Gas must seep at a known rate from below a valve's diaphragm to the room above it. The same small piece keeps three round parts of the clamped stack from turning against each other.

Requirements, from the bottom of the stack upwards:
- 0 to 3.0 mm: metal disc holder, with a hole of 1.5 mm. The piece must stay fixed here without glue.
- 3.0 to 3.8 mm: rubber diaphragm, squeezed, with a hole of 1.5 mm.
- 3.8 to 5.3 mm: metal cup, with a hole of 1.7 mm, put on last by hand.
- Neither end may stand out of the stack.
- A pilot hole of 1.5 mm empties the upper room; it must have at least twice the area of this passage.
- The gas is dry nitrogen or air, filtered to 20 µm, at up to 10 bar.
- Quantity: 1,500 a year.

The pilot hole has 1.77 mm², so the passage may have 0.88 mm² at most, a bore of 1.06 mm. I choose 0.8 mm, which gives 0.50 mm² and a ratio of 3.5. That is still forty times the largest particle.

Squeezed rubber would close in on a bare hole, so the bore runs in metal over the whole 5.3 mm of the stack and ends flush on both sides.

The outside is 1.52 mm. That is 0.02 mm of interference in the holder, which fixes it, and 0.18 mm of play in the cup, which drops over it. The wall is 0.36 mm.

It is drilled, turned and parted off from 316L bar, then tumbled, since a burr at either mouth would change the flow.

The part in CadQuery (millimetres):

```python
"""Bleed tube."""

import cadquery as cq

PRESS = 0.04
RIM_GAP = 0.8
HOLDER_T = 1.5
HOLDER_RIM = 1.5
CUP_T = 1.5
BLEED_D = 0.8
BLEED_TUBE_D = 1.5

d = BLEED_TUBE_D + PRESS / 2
bore = BLEED_D
length = HOLDER_RIM + HOLDER_T + RIM_GAP + CUP_T

result = cq.Workplane("XY").circle(d / 2).circle(bore / 2).extrude(length)
```
